While a robot carries a filled sack on its fingers, a small air cylinder presses this part down on top of it, so that the sack doesn't slide or bulge.
- Cylinder foot: 81 x 30 mm, in the middle, with its long side across the sack and four M5 threads at 70 x 18 mm, screwed from below.
- Push: 155 N, 185 N at most.
- Sack: about 600 x 400 mm, paper or woven plastic, easily torn.
- Room when raised: 316 mm across the sack between bearing blocks, 290 mm between the cranks of the open fingers, and 24 mm above the underside, but only 12 mm over the middle 235 x 270 mm, where air hoses hang.
- It touches feed sacks all day and gets washed; no rust or paint may come off on them.
- It rides at the end of the arm, so keep it light.
- 120 a year.

The push is small, so this is a question of stiffness and of not hurting the sack. A tray of 250 x 450 mm covers nearly half of the sack's top and spreads 155 N to under 1.5 kPa.

As flat 1.9 mm sheet it would bend at least 3.5 mm at its ends under the full 185 N, and more because the foot holds only 81 mm of its width. Turning all four edges up 18 mm stiffens it for almost no weight, about 2 kg in all. It also gives the sack a rounded bend to slide against and keeps the long cut edges above it. On the inside those edges are broken 0.3 mm for the fitters' hands. That isn't enough outside: at each open corner the cut ends of two bends start level with the floor and touch the sack, and a 0.3 mm break there can snag paper or woven plastic. So the outer edge has a 1 mm radius all round, ground and brushed smooth on the flat blank before it is folded. The notch in each corner is rounded 1 mm too, so that this radius runs through it without a point.

Bare 304 stainless has no coating to rub off and stands washing. The blank is laser-cut with open corners, so it folds in four strokes and needs no welding. Four 5.5 mm holes match the cylinder's foot.

CAD program (FreeCAD, mm):

```python
"""Press plate."""

import math

import FreeCAD as App
import Part
from FreeCAD import Vector


def tan(degrees):
    return math.tan(math.radians(degrees))


def corners_of(dx, dy, about=(0, 0)):
    return [(about[0] + i * dx / 2, about[1] + j * dy / 2) for i in (-1, 1) for j in (-1, 1)]


SHEET = 1.9
CLEAR = {3: 3.4, 4: 4.5, 5: 5.5, 6: 6.6, 8: 9, 10: 11, 12: 13.5}
EDGE_BREAK = 0.3  # brushed off the cut edges of sheet and plate that a hand meets
SACK_ROUND = 1  # radius of the outer edge, which touches the sack at the open corners
COVER_RADIUS = 2
PRESS_FOOT_SCREWS = corners_of(70, 18)
TRAY_W, TRAY_L, TRAY_H = 250, 450, 18


def k_factor(t, radius):
    return 0.38 if radius <= t else 0.43


def allowance(angle, t, radius):
    return math.radians(abs(angle)) * (radius + k_factor(t, radius) * t)


def gain(angle, t, radius):
    """How far a bend's line lies short of its outside corner."""
    return (radius + t) * tan(abs(angle) / 2) - allowance(angle, t, radius) / 2


def trough(width, length, bottom, radius):
    """A block up to the rim's height, with its two long bottom edges rounded."""
    block = Part.makeBox(width, length, TRAY_H - bottom, Vector(-width / 2, -length / 2, bottom))
    edges = [e for e in block.Edges
             if abs(e.CenterOfMass.z - bottom) < 0.001 and abs(abs(e.CenterOfMass.x) - width / 2) < 0.001]
    return block.makeFillet(radius, edges)


def channel(width, length, t, radius):
    """A sheet along y with both sides folded up."""
    return trough(width, length, 0, radius + t).cut(trough(width - 2 * t, length, t, radius))


def press_plate_sheet():
    t, short = SHEET, gain(90, SHEET, COVER_RADIUS)
    x, y = TRAY_W / 2 - short, TRAY_L / 2 - short
    a, b = x - 4, y - 4
    sides = channel(TRAY_W, 2 * b, t, COVER_RADIUS)
    ends = channel(TRAY_L, 2 * a, t, COVER_RADIUS).rotated(Vector(0, 0, 0), Vector(0, 0, 1), 90)
    sheet = sides.fuse(ends).removeSplitter().Solids[0]

    # the notch is rounded, so that the outer edge's radius runs through it
    notches = [e for e in sheet.Edges if abs(e.Length - t) < 0.001 and e.CenterOfMass.z < t]
    sheet = sheet.makeFillet(1, notches)
    rim_corners = [e for e in sheet.Edges if abs(e.Length - t) < 0.001 and e.CenterOfMass.z > TRAY_H - 0.01]
    sheet = sheet.makeFillet(2, rim_corners)

    holes = [Part.makeCylinder(CLEAR[5] / 2, t + 2, Vector(px, py, -1)) for px, py in PRESS_FOOT_SCREWS]
    return sheet.cut(holes).Solids[0]


def notch_edges(sheet, z):
    """The short edges round the four notches, at height z."""
    return [e for e in sheet.Edges if abs(e.CenterOfMass.z - z) < 0.01 and e.Length < 2]


plate = press_plate_sheet()
# from the notches it runs on up the bends and all round the outside
plate = plate.makeFillet(SACK_ROUND, notch_edges(plate, 0))
# the inner edge runs all round in the same way
plate = plate.makeChamfer(EDGE_BREAK, notch_edges(plate, SHEET))

result = plate
Part.show(result)
```
